The 20-litre spray tank on our drone needs a closure that a contractor can open and shut in wet gloves, many times a day, with about 3 N m. It must not leak when the craft tilts, and air has to get in as the tank empties.

The tank's neck, measured down from its rim: 115 mm outside and 100 inside at the top, with an M120 x 3 thread from 10.5 to 22.5 mm. A wider collar begins at 27.5 mm, so stop short of that. A filling basket lies on the rim, 106 mm across and 2 mm thick. The seal is a flat rubber ring, 117.5 x 107 x 3 mm, to be squeezed by half a millimetre. The breather is a barbed rubber valve for a 6 mm hole in a 3 mm wall.

Crop chemicals, sun, dust. We make 500 craft a year, one each.

Polypropylene resists the usual crop chemicals and moulds cheaply. It must be a black, UV-stabilised grade, as plain polypropylene turns brittle in the sun. At 500 a year an unscrewing core isn't worth its price, so the cap is moulded with a plain bore and the M120 x 3 thread is cut afterwards.

It is 125 mm across and 31 mm high with a 3 mm top. Screwed down, its skirt ends 25.5 mm below the neck's rim, 2 mm short of the collar. The rubber ring, squeezed to 2.5 mm, leaves 0.5 over the basket's rim. Above the thread the bore is about 116 mm, slightly less than the ring, so the ring stays in the cap when it comes off. But that also closes the ring's hole from 107 to about 105.5 mm, so its edge catches on the basket's 106 mm rim. The ring's designer is therefore asked for a 108.5 mm hole, which closes to 107.

For gloves there are four ribs on top, 7 mm high, each with a pad down the side. They are 2 mm thick at the foot, as the 3 mm top would sink beneath ribs of 6 mm, just where the ring seats. A draft of 1 mm a side would bring them to a sharp edge, so it is 0.2, which leaves 1.6 mm at the top, with corners of 0.5 mm. At 125 mm, 3 N m takes a pair of 24 N forces. That isn't enough to squeeze a solid rubber ring by half a millimetre. Even soft rubber, with a modulus of 3 MPa, takes about 0.5 MPa, or 700 N on the 1,400 mm² of rim under the ring; with a friction of 0.2 at thread and ring, at radii of 59 and 55 mm, that is 16 N m. So the ring's designer is also asked for a closed-cell FKM sponge that gives half a millimetre at about 0.05 MPa, which takes 70 N and 1.6 N m. A 6 mm hole in the middle of the top takes the breather.

The model, in CadQuery:

```python
"""Filler cap. z = 0 is the outside of its top; screwed down, the neck's rim lies at z = -5.5."""

import cadquery as cq

CAP_D, CAP_H, CAP_WALL, CAP_THREAD, CAP_PITCH, CAP_THREAD_TOP, CAP_LUGS = 125, 31, 3, 120, 3, -15, 4
VENT_HOLE = 6


def turned(profile):
    """A solid of revolution from corners (radius, place along the axis)."""
    return cq.Workplane("XZ").polyline(profile).close().revolve(360, (0, 0, 0), (0, 1, 0))


def post(*steps):
    """An upright round boss or pin, through steps (diameter, height)."""
    return turned([(0, steps[0][1]), *((d / 2, z) for d, z in steps), (0, steps[-1][1])])


CAP_BORE = CAP_THREAD - 1.083 * CAP_PITCH  # over the thread's crests
CAP_RELIEF = 5

r = CAP_D / 2
cap = post((CAP_D, -CAP_H), (CAP_D - 0.7, -2), (CAP_D - 4, 0))
cap = cap.union(turned([(31, 0), (31.3, 1.5), (33.2, 1.5), (33.5, 0)]))

# grips on the top, each with a pad down the side
grip = (  # thin, as the top would sink beneath a thick rib where the ring seats
    cq.Workplane("XY")
    .placeSketch(
        cq.Sketch().rect(20, 2).vertices().fillet(0.5),
        cq.Sketch().rect(19.6, 1.6).vertices().fillet(0.5).moved(cq.Location((0, 0, 7))),
    )
    .loft(ruled=True)
    .translate((r - 13, 0, 0))
)
pad = (
    cq.Workplane("XY", origin=(r - 1.1, 0, -CAP_H))
    .rect(3.8, 24)
    .workplane(offset=CAP_H - 3)
    .rect(3, 23.2)
    .loft(ruled=True)
)
for i in range(CAP_LUGS):
    angle = 40 + i * 360 / CAP_LUGS
    cap = cap.union(grip.rotate((0, 0, 0), (0, 0, 1), angle))
    cap = cap.union(pad.rotate((0, 0, 0), (0, 0, 1), angle))

cap = cap.cut(post((CAP_BORE - 0.2, -CAP_H), (CAP_BORE - 0.8, -CAP_WALL)))
cap = cap.cut(cq.Workplane("XY").circle(VENT_HOLE / 2).extrude(-CAP_WALL))
cap = cap.cut(
    post(
        (CAP_THREAD, -CAP_H),
        (CAP_THREAD, CAP_THREAD_TOP),
        (CAP_THREAD + 0.4, CAP_THREAD_TOP),
        (CAP_THREAD + 0.4, CAP_THREAD_TOP + CAP_RELIEF),
    )
)

result = cap
```
